This piece joins one handle tube of a bolt cutter to its jaw and to the opposite handle. Datum: the centre bolt, x toward the hand, y outward.

At (0, 0) it turns on a 7.96 mm bolt inside the other handle's fork: slot 8.9 mm wide, floor 9.8 mm from the axis, cheeks 15 mm across. At (-5.5, 25) a second such bolt holds the jaw's eye, 8.5 mm thick and 8.5 mm in radius, which needs support on both sides. That bolt's shoulder is 18.8 mm long.

The tube starts at (51, 24.5), rising 8 degrees. Its flat oval bore is 18.6 by 8.6 mm and can be squeezed down after fitting. At the mouth the bore opens in a cone, 1 mm wider all round and 1.8 mm long, which leaves room for a root radius.

The jaw pushes with 5 kN. The hand gives 400 N, in plane or sideways, 219 mm along the tube and 270 mm from the centre bolt. After each handle has closed 1.2 degrees more, they must stop each other at y = 0. Outdoor use; 20,000 a year.

Bending at the tube joint governs, so this is a 42CrMo4 drop forging, hardened and tempered, with 5 degrees of draft.

The spigot is 18 × 8 mm and 50 mm long, with hollows forged in for the squeezed tube. At its root 400 N × 219 mm gives 265 MPa in plane and 560 MPa sideways. A 3 mm root radius eases the step.

Thickness follows the load: 18 mm at the fork, 14.5 mm in the rib along the outer edge, 10.5 mm in the web. The fork is sawn 8.9 mm wide, for 0.4 mm of play on the jaw, and leaves two 4.55 mm cheeks.

The centre eye is faced to 8.5 mm to run in the mating slot. The faces are 18 mm across, which clears the 15 mm cheeks.

A lug 42.5 mm behind the centre bolt stands 0.9 mm off the middle line: 42.5 × sin 1.2° = 0.9. It takes 400 × 270/42.5 = 2.5 kN.

The model, in CadQuery:

```python
"""Male head."""

from math import acos, atan2, cos, hypot, sin

import cadquery as cq

TAIL = cq.Vector(75.5, 25, 0)      # tail bolt
CENTRE = cq.Vector(81, 0, 0)       # centre bolt, and origin of the heads
LINK = TAIL - CENTRE
FORK_PLAY = 0.4                    # of an eye in its fork
DRAFT, POCKET_DRAFT = 5, 30        # of the forgings
JAW_T = 8.5
FORK_T, RIB_T, WEB_T = 18, 14.5, 10.5
SLOT_W, LINK_D = JAW_T + FORK_PLAY, 8
EYE_R, BLEND_R, RIM_R, BACK_R = 7.5, 1.5, 1.2, 5
BACK = cq.Location(LINK, (0, 0, 1), 3) * cq.Location((0, EYE_R, 0))     # runs along the outer edge
MOUTH = cq.Location((51, 24.5, 0), (0, 0, 1), 8)   # where the tube meets the head
SHOULDER_W, SHOULDER_R = 22.5, 2
SPIGOT_L, ROOT_R = 50, 3
LUG_X, LUG_GAP, LUG_R = 42.5, 1.8, 2.5
EYES = [(LINK.x, LINK.y, EYE_R), (-13, 10.2, -9), (0, 0, EYE_R)]
MALE_NECK = [(3.5, -1, 5), (10.3, 5.6, -1.5)]
LUG = [(31, 3.3, -6), (LUG_X - LUG_R, LUG_GAP / 2 + LUG_R, LUG_R), (LUG_X, LUG_GAP / 2 + LUG_R, LUG_R), (51.5, 6, -6)]
POCKET = [(-30, -20, 0), (50, -20, 0), (42.5, 21.5, 3), (-30, 20, 0)]
MALE_CHEEK = [(-25, 0.5, 0), (-5, 41, 31), (38, 45, 0), (-25, 45, 0)]
FACED_D = 18                       # spot faces of the male eye
MALE_SLOT = [(-9, 5), (14, 35)]
OVAL_W = 22
TUBE_WALL, OVAL_T = 2, 12
DIMPLE_AT, DIMPLE_R, DISH_R = 38.5, 4, (26, 14)
DIMPLE_DEPTH, DISH_DEPTH = 1.8, 0.6


def contour(circles):
    """The outline of a belt laid anticlockwise round circles (x, y, r); r < 0 is a hollow, r = 0 a corner."""
    runs = []
    for (x0, y0, r0), (x1, y1, r1) in zip(circles, circles[1:] + circles[:1]):
        out = atan2(y1 - y0, x1 - x0) - acos((r0 - r1) / hypot(x1 - x0, y1 - y0))
        runs.append(((x0 + r0 * cos(out), y0 + r0 * sin(out)), (x1 + r1 * cos(out), y1 + r1 * sin(out))))
    belt = cq.Workplane("XY").moveTo(*runs[0][0])
    for (_, b), (c, _) in zip(runs, runs[1:] + runs[:1]):
        belt = belt.lineTo(*b)
        if b != c:
            belt = belt.tangentArcPoint(c, relative=False)
    return belt.close()


def nearest(edges, point):
    spot = cq.Vertex.makeVertex(*point)
    return edges.newObject([min(edges.vals(), key=lambda e: e.distance(spot))])


def dimples(inset):
    """What the crimp displaces on both flat sides, a pit in a shallow dish: outside the tube, or with the wall as inset inside."""
    pit = cq.Workplane("XY", origin=(DIMPLE_AT, 0, OVAL_T / 2 - DIMPLE_DEPTH + DIMPLE_R)).sphere(DIMPLE_R + inset)
    punch = (
        cq.Workplane("XY", origin=(DIMPLE_AT, 0, OVAL_T / 2 - DISH_DEPTH + DISH_R[1]))
        .ellipseArc(DISH_R[0] + inset, DISH_R[1] + inset, 0, 180, startAtCurrent=False)
        .close()
        .revolve(360, (0, 0, 0), (1, 0, 0))
        .union(pit)
        .edges("%BSPLINE")
        .fillet(DIMPLE_R - inset)
    )
    return punch.union(punch.mirror("XY"))


def spigot_half():
    upper = cq.Workplane("XY").box(3 * SPIGOT_L, OVAL_W, OVAL_T, centered=(True, True, False))
    return (
        cq.Workplane("YZ", origin=(-2, 0, 0))
        .slot2D(OVAL_W - 2 * TUBE_WALL, OVAL_T - 2 * TUBE_WALL)
        .extrude(SPIGOT_L + 2)
        .faces(">X")
        .edges()
        .fillet(3.5)
        .cut(dimples(TUBE_WALL))
        .intersect(upper)
    )


def head_forging(neck, cheek):
    """Three levels (web, rib along back and shoulder, cheek of the fork), blended, within one drafted outline."""
    corners = [
        (MOUTH * cq.Location((-SHOULDER_R, side * (SHOULDER_W / 2 - SHOULDER_R), 0))).toTuple()[0]
        for side in (-1, 1)
    ]
    outline = contour(EYES + neck + LUG + [(x, y, SHOULDER_R) for x, y, _ in corners])
    # rib level, rounded off toward the back
    rib = (
        cq.Workplane("YZ", origin=(-20, 0, 0))
        .polyline([(-50, 0), (RIB_T / 2 - 3, 0), (-3, RIB_T / 2), (-50, RIB_T / 2)])
        .close()
        .extrude(90)
        .edges(">Z")
        .edges(">Y")
        .fillet(BACK_R)
    )
    forging = cq.Workplane(obj=rib.val().moved(BACK))
    # web level, blended at root and rim
    pocket = (
        contour(POCKET)
        .extrude((RIB_T - WEB_T) / 2, taper=POCKET_DRAFT)
        .mirror("XY")
        .translate((0, 0, RIB_T / 2))
    )
    forging = forging.cut(pocket)
    forging = nearest(forging.edges(), (20, 20, WEB_T / 2)).fillet(BLEND_R)
    forging = nearest(forging.edges(), (20, 23.5, RIB_T / 2)).fillet(BLEND_R)
    # cheek level, blended likewise
    forging = forging.union(contour(cheek).extrude(FORK_T / 2, taper=POCKET_DRAFT / 2))
    forging = nearest(forging.edges(), (20.2, 26, RIB_T / 2)).fillet(BLEND_R)
    forging = nearest(forging.edges(">Z"), (20, 20, FORK_T / 2)).fillet(BLEND_R)
    # outline with its draft, rounded all the way round
    forging = forging.intersect(outline.extrude(FORK_T, taper=DRAFT))
    forging = nearest(forging.edges(), (LINK.x - EYE_R, LINK.y, FORK_T / 2)).fillet(RIM_R)
    # spigot, blended into the shoulder
    forging = forging.union(cq.Workplane(obj=spigot_half().val().moved(MOUTH)))
    root = (MOUTH * cq.Location((0, 0, OVAL_T / 2 - TUBE_WALL))).toTuple()[0]
    forging = nearest(forging.edges(), root).fillet(ROOT_R)
    return forging.union(forging.mirror("XY"))


def machined_head(forging, floor):
    slot = (
        cq.Workplane("XY")
        .polyline([*floor, (-20, floor[1][1]), (-20, floor[0][1])])
        .close()
        .extrude(SLOT_W / 2, both=True)
    )
    bores = (
        cq.Workplane("XY")
        .pushPoints([(0, 0), (LINK.x, LINK.y)])
        .circle(LINK_D / 2)
        .extrude(FORK_T, both=True)
    )
    return forging.cut(slot).cut(bores)


facing = cq.Workplane("XY", origin=(0, 0, JAW_T / 2)).circle(FACED_D / 2).extrude(FORK_T)
head = (
    machined_head(head_forging(MALE_NECK, MALE_CHEEK), MALE_SLOT)
    .cut(facing)
    .cut(facing.mirror("XY"))
)

result = head
```
